- 48 a year, for a camera dolly flown on four ropes in all weathers.
- Job: joins one 4 mm rope to the dolly and swivels to follow it.
- Datum: the axis of an upright 8 mm pin, and the upper face of the plate below. A second plate lies 26.2 mm above that face. The arm turns on two flanged bushes, 8 × 10 mm, 9.5 mm long with a 1 mm flange.
- Rope ring: centre 102 mm out and 82 mm up, axis level and square to the arm. Flange 70 mm, drum 62 mm, bore 48 mm; four M3 threads at 27.5 mm radius in its end.
- The rope comes in under the ring and takes 2.5 turns. It ends in a ferrule 8 × 16 mm, under a clamp 22 mm square with two M4 screws 13 mm apart.
- A 6 mm shoulder screw with M5 thread keeps the turns on the ring. A finished rope must go on from the side.
- Load: 1.2 kN outward, 51 mm up at the ring, rising 4°.

The pull passes well above the swivel, so the bushes work as a couple. Set in from both faces of a 24 mm deep root, they have 15.5 mm between their middles, and the upper one bears 1200 × 38.4 / 15.5 = 3.0 kN. That decides the depth, which fills the gap but for the flanges and 0.2 mm.

The arm is 18 mm thick 7075, milled from plate on both faces. Behind the ring it thins to a 5 mm cheek, which brings the first turn of rope to 1.8 mm off the arm's middle plane, so the pull hardly twists it. The ring's end sits in a recess 1.5 mm deep, which takes the pull, but not its torque, off its four screws. Were the turns to hold the whole pull, each M3 would bear 1200 × 33 / (4 × 27.5) = 360 N in shear, or 72 MPa, which is little for a steel screw.

Arm and anvil stand at least 4.5 mm clear of the ring's flange, enough to lay a 4 mm rope on from the side. The keeper's boss sets its screw 2 mm off the flange, too close for the rope to escape. In the anvil, the ferrule bears on the end wall of a rebate and holds by form. Three 9 mm holes pierce the arm.

The part in build123d (millimetres):

```python
"""Rope arm; x runs out from the pin's axis, and z = 0 lies 46 mm below the upper face of the plate under the arm."""

import math
from build123d import *

THREADS = {2.5: (0.45, 2.05, 2.9, 5), 3: (0.5, 2.5, 3.4, 6), 4: (0.7, 3.3, 4.5, 7.5), 5: (0.8, 4.2, 5.5, 9.5), 6: (1, 5, 6.6, 11), 8: (1.25, 6.8, 9, 14)}
LEAD_IN = 0.5
HUB_TOP = 38
SPIDER_T = 8
BUSH_D = 10
BUSH_T = 1
ARM_T, ARM_DEPTH, ARM_CHEEK, ARM_HOLE, ARM_HOLE_PITCH = 18, 24, 5, 9, 16
ARM_FOOT = HUB_TOP + SPIDER_T + BUSH_T + 0.2
RING_AT = (102, 128)  # out from the swivel pin, and up
RING_D = 70
RING_DRUM = 62
RING_BORE = 48
RING_RECESS = 1.5
RING_SCREW_R = 27.5
ROPE_D = 4
HORN_AT, HORN_SLOPE, HORN_SIZE, HORN_FACE, HORN_SCREW_PITCH = (30, 45), 15, (22, 22), 8.5, 13  # rope clamp, from the ring's centre
HEEL_AT, ROPE_GATE = (19, -38), 4.5  # the arm's heel; arm and anvil stand this far off the ring's flange, so that the turns are laid on from the side
KEEPER_AT = (0, -40)
KEEPER_BOSS = (9, 8)
HORN_SCREW_X = -5
FERRULE_D = 8
FERRULE_L = 16
FERRULE_X = 1
FERRULE_ROOM = 11.5
DOWN = (Align.CENTER, Align.CENTER, Align.MAX)


def polar(radius, angle):
    return radius * math.cos(math.radians(angle)), radius * math.sin(math.radians(angle))


def ring_of(radius, count, start=0):
    return [polar(radius, start + 360 * k / count) for k in range(count)]


def bore(d, depth):
    Cylinder(d / 2, depth, align=DOWN, mode=Mode.SUBTRACT)


def seat(d, depth):
    """A bore with a lead-in."""
    bore(d, depth)
    Cone(d / 2, d / 2 + LEAD_IN, LEAD_IN, align=DOWN, mode=Mode.SUBTRACT)


def tap(m, depth):
    """A blind thread; the tap drill goes three pitches deeper."""
    bore(m, depth)
    bore(THREADS[m][1], depth + 3 * THREADS[m][0])


def countersink(m, depth):
    bore(THREADS[m][2], depth)
    Cone(m / 2, 1.12 * m, 0.62 * m, align=DOWN, mode=Mode.SUBTRACT)


def hollow_corners(sketch):
    """The corners at which a cutter leaves its radius."""
    face = sketch.face()
    around = [Vector(polar(0.2, angle)) for angle in range(5, 360, 15)]
    return [corner for corner in face.vertices() if sum(face.is_inside(Vector(corner) + step) for step in around) > 13]


ARM_SIDE = Plane.XZ  # a rope arm is drawn in this plane; its ring lies toward the plane's normal
HORN = Location((RING_AT[0] + HORN_AT[0], RING_AT[1] + HORN_AT[1]), HORN_SLOPE)
HORN_SCREWS = [(HORN_SCREW_X, side * HORN_SCREW_PITCH / 2) for side in (-1, 1)]
HEEL, KEEPER = ((RING_AT[0] + x, RING_AT[1] + z) for x, z in (HEEL_AT, KEEPER_AT))
RING_SCREWS = ring_of(RING_SCREW_R, 4, 45)


def rope_way():
    """Half in the anvil and half in the clamp: a channel for the rope, and the rebate on whose wall its ferrule bears."""
    with BuildPart() as room:
        with BuildSketch():
            with Locations((FERRULE_X + FERRULE_L / 2, 0)):
                RectangleRounded(FERRULE_L, FERRULE_ROOM, 1.7)
        extrude(amount=FERRULE_D / 2, both=True)
        Box(HORN_SIZE[0], ROPE_D, ROPE_D)
    return room.part


x, z = RING_AT
top, knee = ARM_FOOT + ARM_DEPTH, 22
start, end = Vector(knee - 1, ARM_FOOT + ARM_DEPTH / 2 + 2), Vector(x, z - 20)
with BuildPart() as arm:
    with BuildSketch(ARM_SIDE) as outline:
        Polygon((-ARM_T / 2, ARM_FOOT), (knee, ARM_FOOT), (HEEL[0], HEEL[1] - 1), (x, z - 6), (knee - 6, top), (-ARM_T / 2, top), align=None)
        with Locations(RING_AT):
            Circle(RING_D / 2)
        with Locations(HEEL):
            Circle(9)
        with Locations(HORN * Pos(-8, -4)):
            RectangleRounded(HORN_SIZE[0] + 16, HORN_SIZE[1] + 8, 3)
        fillet(hollow_corners(outline.sketch_local), 4)
    extrude(amount=ARM_T / 2, both=True)
    with BuildSketch(ARM_SIDE.offset(ARM_CHEEK - ARM_T / 2)):  # room for the ring and its turns of rope
        with Locations(RING_AT):
            Circle(RING_D / 2 + ROPE_GATE)
            with Locations((RING_D / 2 - 12, 0)):
                Rectangle(RING_D, 2 * RING_D)
    extrude(amount=ARM_T, mode=Mode.SUBTRACT)
    with BuildSketch(ARM_SIDE.offset(ARM_CHEEK - ARM_T / 2)):  # the clamp's anvil
        with Locations(HORN):
            RectangleRounded(*HORN_SIZE, 3)
    extrude(amount=HORN_FACE + ARM_T / 2 - ARM_CHEEK)
    with Locations(ARM_SIDE.offset(HORN_FACE).location * HORN):
        add(rope_way(), mode=Mode.SUBTRACT)
        with Locations(*HORN_SCREWS):
            tap(4, 9)
    with Locations(ARM_SIDE.offset(ARM_CHEEK - ARM_T / 2).location):
        with Locations(RING_AT):
            seat(RING_DRUM, RING_RECESS)
            bore(RING_BORE, ARM_CHEEK)
        with Locations((*KEEPER, KEEPER_BOSS[1])):
            Cylinder(KEEPER_BOSS[0] / 2, KEEPER_BOSS[1], align=DOWN)
            bore(5, KEEPER_BOSS[1] + ARM_CHEEK)
    with Locations(ARM_SIDE.offset(-ARM_T / 2).location * Pos(RING_AT) * Rot(180, 0, 0)), Locations(*RING_SCREWS):
        countersink(3, ARM_CHEEK)
    with Locations(ARM_SIDE.offset(ARM_T / 2).location), Locations(*[start + (end - start).normalized() * (6 + k * ARM_HOLE_PITCH) for k in range(3)]):
        bore(ARM_HOLE, ARM_T)
    fillet(arm.edges().filter_by(Axis.Z).group_by(Axis.X)[0], ARM_T / 2 - 1)
    with Locations((0, 0, top)):
        bore(BUSH_D, ARM_DEPTH)

result = arm.part
```
